A small air cylinder has room for one piston seal only, which must hold pressure from both sides.

Taking the groove's middle plane and the bore's axis as datum:
- groove root 15.5 across, walls 1 mm to each side;
- piston 19.5 across, cylinder bore 20, anodised and greased once;
- stroke 30 mm, up to 500 mm/s;
- 0 to 10 bar on either side, 15 bar proof;
- the cylinder must still start at 1.9 bar, when the weaker direction has only 45 N, and down to -10 °C;
- the seal goes over the 19.5 mm piston edge in one piece;
- 10,000 a year.

An O-ring would seal both ways, but squeezed hard enough to seal, it drags and can roll. I want a section that bends instead of being crushed.

The ring is symmetrical and 1.8 wide, so it has 0.2 of freedom in the groove. A solid heel sits on the root; it is moulded 15.2 inside, so it grips the 15.5 diameter. Above it the section narrows to 0.7 and then spreads into two lips, one for each direction, with a valley 0.55 deep between them. The lips stand at 20.3 across. From heel to lip the section is 2.55 in a space of 2.25, a squeeze of 12%, and most of it goes into bending. I estimate 12 N to start it moving, to be tested in the cold.

TPU of 90 Shore A wears well and stretches over the piston. The mould parts in the valley and is gated on the heel, so neither mark touches a lip.

CAD program (build123d, mm):

```python
"""Piston seal."""

from build123d import *

PISTON_SEAL = [(7.6, 0), (7.6, 0.9), (8.5, 0.9), (8.8, 0.35), (9.2, 0.35), (9.65, 0.9), (10.15, 0.7), (9.6, 0)]  # upper half; 90 Shore A, with a deep valley so that the lips bend


def section(points):
    """A half section (radius, height) to revolve about Z."""
    with BuildSketch(Plane.XZ, mode=Mode.PRIVATE) as sketch:
        with BuildLine():
            Polyline(*points, close=True)
        make_face()
    return sketch.sketch


with BuildPart() as seal:
    revolve(section(PISTON_SEAL), Axis.Z)
    mirror(about=Plane.XY)

result = seal.part
```
